High-voltage electronics on a finned aluminium plate need a cover that keeps out dust and damp and is earthed through its screws, 480 times a year. The plate is 245 mm wide, 360 mm long and 12 mm thick, and is gripped at both ends between two sheets that the cover must not touch; parts and wiring stand up to 94 mm above its face, and the next module begins 131 mm above it. M4 threads lie in the plate's long edges, 70 and 290 mm from its lower end and 6 mm below the face; their screws also hold a thin duct over the cover's outside, and separate end walls, which carry the plugs, are welded in 2 mm from each end. A closed-cell foam strip, 6 mm wide and 3 mm thick, is glued round the rim of the plate's face, 1 mm proud of the long edges; the end walls press it down to 2 mm.

Two long sides and a top make one U of sheet, so the only welds are at the end walls. I use 1.5 mm 5052: it bends to a 2 mm inner radius without cracking, welds well, and matches the aluminium plate in the damp.

Inside it is 245 mm wide, so the sides lie against the plate's edges. They reach 14 mm down, past the whole 12 mm edge, which covers the joint and takes the four M4 screws. The sides also squeeze the foam strip by the 1 mm that it stands proud, and that seals the joint. Their 4.5 mm holes leave a little room for the folding tolerance.

The top's inner face is 98.5 mm up, 4.5 mm over the wiring, and its outer face at 100 mm leaves 31 mm to the next module. At 356 mm the case stops 2 mm short of each end of the plate, so the clamping sheets press on the plate alone.

CAD program (CadQuery, mm):

```python
"""Module case. y = 0 is the middle of the plate's length, with its lower end at y = -180; z = 0 is the plate's face."""

import cadquery as cq

CLEAR = {3: 3.4, 4: 4.5, 5: 5.5, 6: 6.6, 8: 9, 10: 11, 12: 13.5, 16: 17.5, 20: 20.5, 22: 22.5}  # holes for screws
BEND_R = 2
SINK_W = 245
SINK_L = 360
SINK_BASE = 12
SINK_SIDE_Y = (70, 290)
CASE_T = 1.5
CASE_H = 100
CASE_INSET = 2


def bent_block(width, top, r):
    """A block from the skirt's lower edge up to top, with its two long upper edges rounded."""
    return (
        cq.Workplane("XY", origin=(0, 0, skirt))
        .box(width, SINK_L - 2 * CASE_INSET, top - skirt, centered=(True, True, False))
        .edges("|Y and >Z")
        .fillet(r)
    )


x, skirt = SINK_W / 2 + CASE_T, -SINK_BASE - 2
part = bent_block(2 * x, CASE_H, BEND_R + CASE_T).cut(bent_block(SINK_W, CASE_H - CASE_T, BEND_R))

holes = (
    cq.Workplane("YZ")
    .pushPoints([(k - SINK_L / 2, -SINK_BASE / 2) for k in SINK_SIDE_Y])
    .circle(CLEAR[4] / 2)
    .extrude(x, both=True)
)

result = part.cut(holes)
```
